- Front cover of a drone's igniter housing; through it the crew sees whether the firing circuit is live.
- Datum: midway between the two fixing screws, on the front face of the circuit board; x across, z up.
- Screws: 1.7 mm, at x ±9.6, passing through the lid and the board, which must be held firmly.
- Housing's opening: 24.6 wide from z 2.7 to -8, narrowing to 7.5 at z -15.7. Its rim stands 4.8 in front of the board.
- Firing socket on the board: 6 wide, 3.4 thick, z -10.1 to -15.5, open downward. The slot for its lead cuts the housing's tip, a wall 1.4 thick, right to the front; it is 6.2 wide at the board and 6.7 at the rim.
- Clear lens over the status light, centred at z -0.7: face 8.2 x 2.4, 1.8 deep, narrowing 5° a side to the rear.
- Rain to IPX3, glued joint; 10,000 a year.

The lid must press on the board, cover a socket that is taller than the free depth, and hold a lens. It is a plate 1.2 mm thick, moulded in flame-retardant PC-ABS, with 0.15 mm round it for the glue that seals it.

Two bosses 2.2 mm long reach back to the board at the screws and clamp it. The plate's front lies 3.4 mm from the board, level with the socket's face. There the plate is cut through, and a hood 8.4 mm wide steps 1.2 mm forward over the socket. A tongue 6 mm wide at the hood's foot closes the front of the lead's slot, with about 0.3 mm a side for the glue.

The lens drops in from the front and is glued in a tapered hole. A rim 0.6 mm high gives it its full depth. The row of pinholes and the two dots are shallow marks in the face.

The part in CadQuery (millimetres):

```python
"""Plug lid. The brief's datum lies here at x 0, y -41.2, z -23.9; the front faces -y."""

import cadquery as cq

CLEAR = 1.9
BOSS = 4
GLUE = 0.1
POWER_Z = -23
PORT_Z = POWER_Z - 1.63
PEG_X = 9.6
PEG_Z = -23.9
PLUG_OUTLINE = [(13.7, -19.8), (13.7, -32.5), (4.3, -41)]
PLUG_WALL = 1.4
IGNITER_Y = -40.2
IGNITER_T = 1
LID_Y = -43.4
LID_T = 1.2
FIRING_SIZE = (6, 3.4, 5.4)
FIRING_MOUTH = -39.4
LENS_SIZE, LID_RELIEF, HOOD_W, HOOD_TOP = (8.2, 2.4), 0.6, 8.4, -33
LID_DOTS = [(-7.2, -30.2), (7.2, -30.2)]
LID_PINHOLES = [(x, -32) for x in (-4.3, -2.2, 2.2, 4.3)]


def across(y):
    """The plane at y, drawn in x and z; its normal points to the front."""
    return cq.Workplane("XZ", origin=(0, y, 0))


def block(x0, x1, y0, y1, z0, z1):
    return cq.Workplane().box(x1 - x0, y1 - y0, z1 - z0, centered=False).translate((x0, y0, z0))


PEGS = [(-PEG_X, PEG_Z), (PEG_X, PEG_Z)]


def shield(y, inset):
    """A plate of the lid's thickness in the plug's outline, from y to the front."""
    return (
        across(y)
        .polyline([(-x, z) for x, z in PLUG_OUTLINE] + PLUG_OUTLINE[::-1])
        .close()
        .offset2D(-inset, "intersection")
        .extrude(LID_T)
        .edges("|Y")
        .fillet(max(1.6 - inset, 0.3))
    )


def hood_room():
    """What the firing socket and its plug take of the lid."""
    half = FIRING_SIZE[0] / 2 + 0.1
    return block(-half, half, LID_Y - LID_T - 0.1, LID_Y, PLUG_OUTLINE[-1][1] - 1, FIRING_MOUTH + FIRING_SIZE[2] + 0.1)


def lens(play=0):
    front = cq.Plane(origin=(0, LID_Y - LID_T - LID_RELIEF, PORT_Z), xDir=(1, 0, 0), normal=(0, 1, 0))
    return cq.Workplane(front).slot2D(*(v + play for v in LENS_SIZE)).extrude(LID_T + LID_RELIEF, taper=5)


face, tip = LID_Y - LID_T, PLUG_OUTLINE[-1][1]

lid = shield(LID_Y, PLUG_WALL + 0.15)
bosses = across(LID_Y).pushPoints(PEGS).circle(BOSS / 2).extrude(LID_Y - IGNITER_Y + IGNITER_T)

# rim of the status light, and a band of pinholes
rim = across(face).pushPoints([(0, PORT_Z)]).slot2D(LENS_SIZE[0] + 2.2, LENS_SIZE[1] + 2.2).extrude(LID_RELIEF)
band = (
    across(face)
    .pushPoints([(0, LID_PINHOLES[0][1])])
    .slot2D(11.4, 2.8)
    .pushPoints(LID_PINHOLES)
    .circle(0.55)
    .extrude(LID_RELIEF)
)

# hood over the firing socket; its tongue closes the case's slot
hood = (
    across(face)
    .center(0, (HOOD_TOP + tip) / 2)
    .rect(HOOD_W, HOOD_TOP - tip)
    .extrude(LID_T)
    .intersect(shield(face, PLUG_WALL + 0.15))
)
tongue = across(face).center(0, tip + 1).rect(FIRING_SIZE[0], 2).extrude(LID_T)

lid = lid.union(bosses).union(rim).union(band).union(hood.union(tongue))
lid = lid.cut(hood_room()).cut(lens(GLUE))
lid = lid.cut(across(face).pushPoints(LID_DOTS).circle(0.9).extrude(-0.3))
lid = lid.cut(across(face).pushPoints(PEGS).circle(CLEAR / 2).extrude(-5))

result = lid
```
